This is the floor of a small indoor robot. Positions are x from the centre line and y toward the rear, in mm; the wheel axes are at y -98 and 95, 40 above the ground.

- Top face 16 below the wheel axes; 15 free underneath, with 3 mm screw heads.
- Front axle brackets: M3 at (±10, -109) and (±10, -71). Rear motor brackets: M3 at (±68.5, 84) and (±68.5, 106).
- The front axle rocks through the space from y -121 to -73; only ±35 is free there.
- Tyres begin at x ±83 and fill y -138 to -58 and 55 to 135.
- Controller on 81 x 49 holes centred at y 41, 12 above the floor. Battery 100 x 34, centred at y -24.
- A 19 x 12.7 rocker switch and an M8 jack must face the rear.
- Each rear wheel pulls the edge outward with 47 N at rest and up to about 80 N at peak torque.
- 2,000 a year.

Flat mounting faces, upturned edges and 2,000 a year suit laser-cut and bent sheet: 2 mm 5052-H32, black anodised.

At the front the floor narrows to a 50 mm tongue, inside the ±35 that the rocking axle leaves. It carries the front two axle screws, with the rear two at its root, and its inside corners have 3 mm radii to ease the stress there. Its end is turned up.

The long edges are bent up 45° into wings that stiffen them. Their 104 mm roots fit the 113 mm between the tyres.

A 50 mm tab turned up at the tail takes the switch in a 19.3 x 13 opening and the jack in an 8.3 hole. Slots 2 mm wide relieve the ends of its bend.

The controller's standoffs press into blind seats 5.4 across and 1.1 deep, so nothing shows below. Two 2.5 mm holes lie 1.25 mm from the tongue's bend and are drilled after bending, which would otherwise distort them.

The model, in CadQuery:

```python
"""Belly, the robot's floor. x and y are as in the brief; z runs up from the sheet's underside, 18 below the wheel axes."""

from math import cos, radians, sin
import cadquery as cq

SHEET, BEND_R = 2, 2
BEND_OUT = SHEET + BEND_R
M3_CLEAR = 3.4
FRONT_Y = -98
REAR_Y = 95
HALF_WIDTH = 77.5
TAIL = [(HALF_WIDTH, 125.5), (66.5, 132.5), (47, 132.5), (41, 130)]
CORNER_R = 1
WING_Y, WING_ANGLE = -2, 45
WING_ROOT, WING_TIP, WING_LENGTH = 104, 57, 21
WING_SLOT, WING_SLOT_PITCH, WING_SLOT_OUT = (18, 4), 13.8, 11.2
EDGE_X = 68.5
ACCESSORY_D = 3
BELLY_FRONT, BELLY_CORNER_R = -71.5, 3
TONGUE_FRONT, TONGUE_W, TONGUE_TOP_W, TONGUE_H = -131.5, 50, 29, 21.5
TONGUE_SLOTS = [(25.5, 22.5, 5.6, 9.1), (17.5, 14.5, 12, 15.3)]  # widths below and above, heights from and to
TONGUE_HOLE_Y = -125
BELLY_HOLE_AT, BELLY_HOLE_D = (70, -62), 2.5
STRAP_Y, STRAP_X, STRAP_SLOT = 100, (16.5, 32.5), (16, 3)
TAIL_HOLE_D, TAIL_HOLE_PITCH = 7.5, 18
PANEL_Y, PANEL_W, PANEL_H, PANEL_RELIEF = TAIL[-1][1], 50, 23, (2, 5)  # upturned tab at the tail for stop switch and charging jack
ROCKER_AT, ROCKER_HOLE, JACK_AT, JACK_HOLE = (9, 12), (19.3, 13), (-13, 12), 8.3  # for a KCD1 rocker and an M8 jack
MOTOR_BRACKET_PITCH = 22
PIVOT_BRACKET_PITCH = 20
PIVOT_SCREW_IN = 8
FRAME_DEPTH = 45
BEARING_W = 4
BEARING_FLANGE_T = 1
SHIM_T = 0.5
FRAME_FRONT, FRAME_BACK = FRONT_Y - FRAME_DEPTH / 2, FRONT_Y + FRAME_DEPTH / 2
PIVOT_GAP = BEARING_W - BEARING_FLANGE_T - SHEET + SHIM_T
PIVOT_WEBS_Y = (FRAME_FRONT + SHEET + PIVOT_GAP, FRAME_BACK - PIVOT_GAP - SHEET)
BOARD_Y = 41
BOARD_HOLES = (81, 49)
POSTS = [(x * BOARD_HOLES[0] / 2, BOARD_Y + y * BOARD_HOLES[1] / 2) for x in (1, -1) for y in (1, -1)]
POST_SEAT_D, POST_SEAT_DEPTH = 5.4, 1.1  # blind seat of a concealed-head clinch standoff


def bend_start(origin, way):
    return cq.Plane(origin, xDir=cq.Vector(way).cross(cq.Vector(0, 0, 1)), normal=(0, 0, 1))


def bend(start, width, angle):
    return (
        cq.Workplane(cq.Plane(start.origin, xDir=start.xDir, normal=start.yDir))
        .moveTo(0, SHEET / 2)
        .rect(width, SHEET)
        .revolve(angle, (0, -BEND_R), (1, -BEND_R))
    )


def flange_plane(start, angle):
    s, c = sin(radians(angle)), cos(radians(angle))
    return cq.Plane(
        start.origin + (start.yDir * s + start.zDir * (1 - c)) * BEND_R,
        xDir=start.xDir,
        normal=start.zDir * c - start.yDir * s,
    )


def flange(start, angle, face):
    return cq.Workplane(flange_plane(start, angle)).placeSketch(face).extrude(-SHEET)


def both_sides(half):
    return half + [(-x, y) for x, y in reversed(half)]


def trapezoid(below, above, start, end):
    return [(-below / 2, start), (below / 2, start), (above / 2, end), (-above / 2, end), (-below / 2, start)]


BELLY_WINGS = [bend_start((side * HALF_WIDTH, WING_Y, SHEET), (side, 0, 0)) for side in (1, -1)]
TONGUE_START = bend_start((0, TONGUE_FRONT + BEND_OUT, SHEET), (0, -1, 0))
PANEL_START = bend_start((0, PANEL_Y - BEND_OUT, SHEET), (0, 1, 0))


def wing_face(start):
    """Trapezoid with three slots that run outward and forward."""
    length, width = WING_SLOT
    return (
        cq.Sketch()
        .polygon(trapezoid(WING_ROOT, WING_TIP, 0, WING_LENGTH))
        .vertices(">Y")
        .fillet(CORNER_R)
        .reset()
        .push([(i * WING_SLOT_PITCH, WING_SLOT_OUT) for i in (-1, 0, 1)])
        .slot(length - width, width, angle=-45 * start.xDir.y, mode="s")
        .reset()
    )


BELLY_SCREWS = [(side * PIVOT_BRACKET_PITCH / 2, y + PIVOT_SCREW_IN) for y in PIVOT_WEBS_Y for side in (1, -1)] + [
    (side * EDGE_X, REAR_Y + way * MOTOR_BRACKET_PITCH / 2) for side in (1, -1) for way in (1, -1)]
TONGUE_HOLES = [(side * PIVOT_BRACKET_PITCH / 2, TONGUE_HOLE_Y) for side in (1, -1)]


def belly_plate():
    return (
        cq.Workplane("XY")
        .polyline(both_sides([(TONGUE_W / 2, TONGUE_FRONT + BEND_OUT), (TONGUE_W / 2, BELLY_FRONT), (HALF_WIDTH, BELLY_FRONT), *TAIL]))
        .close()
        .extrude(SHEET)
        .edges("|Z")
        .filter(lambda e: e.Center().y > 0)
        .fillet(CORNER_R)
        .edges("|Z")
        .filter(lambda e: abs(e.Center().y - BELLY_FRONT) < 0.01)
        .fillet(BELLY_CORNER_R)
        .pushPoints(BELLY_SCREWS)
        .circle(M3_CLEAR / 2)
        .cutBlind(SHEET)
        .pushPoints([(side * BELLY_HOLE_AT[0], BELLY_HOLE_AT[1]) for side in (1, -1)] + TONGUE_HOLES)
        .circle(BELLY_HOLE_D / 2)
        .cutBlind(SHEET)
        .pushPoints([(0, STRAP_Y)])
        .circle(TAIL_HOLE_D / 2)
        .cutBlind(SHEET)
        .pushPoints([(0, STRAP_Y + way * TAIL_HOLE_PITCH / 2) for way in (1, -1)])
        .circle(ACCESSORY_D / 2)
        .cutBlind(SHEET)
        .pushPoints([(side * x, STRAP_Y) for x in STRAP_X for side in (1, -1)])
        .slot2D(*STRAP_SLOT, 90)
        .cutBlind(SHEET)
        # Room and reliefs for the panel's bend
        .pushPoints([(0, PANEL_Y)])
        .rect(PANEL_W, 2 * BEND_OUT)
        .cutBlind(SHEET)
        .pushPoints([(side * (PANEL_W + PANEL_RELIEF[0]) / 2, PANEL_Y) for side in (1, -1)])
        .slot2D(2 * PANEL_RELIEF[1], PANEL_RELIEF[0], 90)
        .cutBlind(SHEET)
    )


def panel_face():
    return (
        cq.Sketch()
        .polygon(trapezoid(PANEL_W, PANEL_W, 0, PANEL_H))
        .vertices(">Y")
        .fillet(3 * CORNER_R)
        .reset()
        .push([ROCKER_AT])
        .rect(*ROCKER_HOLE, mode="s")
        .reset()
        .push([JACK_AT])
        .circle(JACK_HOLE / 2, mode="s")
        .reset()
    )


def tongue_face():
    tongue = (
        cq.Sketch()
        .polygon(trapezoid(TONGUE_W, TONGUE_TOP_W, 0, TONGUE_H))
        .vertices(">Y")
        .fillet(CORNER_R)
        .reset()
    )
    for slot in TONGUE_SLOTS:
        tongue = tongue.polygon(trapezoid(*slot), mode="s")
    return tongue


belly = (
    belly_plate()
    .union(bend(TONGUE_START, TONGUE_W, 90))
    .union(flange(TONGUE_START, 90, tongue_face()))
    .union(bend(PANEL_START, PANEL_W, 90))
    .union(flange(PANEL_START, 90, panel_face()))
)
for start in BELLY_WINGS:
    belly = belly.union(bend(start, WING_ROOT, WING_ANGLE)).union(flange(start, WING_ANGLE, wing_face(start)))

post_seats = (
    cq.Workplane("XY", origin=(0, 0, SHEET))
    .pushPoints(POSTS)
    .circle(POST_SEAT_D / 2)
    .extrude(-POST_SEAT_DEPTH)
)

result = belly.cut(post_seats)
```
